- Holds the two sockets at which a robot's wrist harness unplugs from the main harness.
- It stands out square from an upright steel plate, 6 mm thick, on the elbow. The plate is about 97 mm wide at that height.
- Datum: that plate's outer face, and the middle of the tab's place on it.
- Sockets: two, each with an M20 × 1.5 thread and a 24 mm hexagon that seats on top.
- Plugs on top are 21 and 28 mm across, and a gloved fitter turns them by hand. Sealed shells 24 mm across screw on from below.
- Load: a stuck plug pulled with 100 N, upward or sideways, at about 50 mm above the tab.
- Welding shop with spatter.
- 1,500 a year.

The tab is a plain rectangle of S235, 70 × 38 × 6, laser-cut and tapped. It is welded by one long edge to the steel plate and coated together with it. At 6 mm it gives each M20 × 1.5 thread four turns, so the sockets need no nuts and the shells can follow from below.

Fingers set the spacing. With 34 mm between centres the plugs stay 34 − 10.5 − 14 = 9.5 mm apart, and the shells 10 mm. The threads lie 20 mm out from the plate, so the larger plug clears it by 6 mm.

About 8 mm of metal remains round each thread at the free edges.

The corners are rounded by 3 mm, which leaves 64 mm of the welded edge against the plate. A sideways pull of 100 N at 50 mm bends it with 5,000 N mm, which is 5,000 / (64 × 6² / 6) = 13 MPa.

The part in CadQuery (millimetres):

```python
"""Socket tab. The origin lies on the plate's outer face, midway along the tab and on its underside, 3 mm below the middle of its place.

y points away from the plate, and z up.
"""

import cadquery as cq

CLIP_PLATE_T = 6
SOCKET_TAB = (70, 38)
SOCKET_TAB_THREADS = 20  # M20 is the connectors' fine thread


length, width = SOCKET_TAB
tab = (
    cq.Workplane("XY")
    .center(0, width / 2)
    .rect(length, width)
    .extrude(CLIP_PLATE_T)
    .edges("|Z")
    .fillet(3)
)
tab = (
    tab.faces(">Z")
    .workplane(origin=(0, 20, CLIP_PLATE_T))
    .rarray(34, 1, 2, 1)
    .hole(SOCKET_TAB_THREADS)
)

result = tab
```
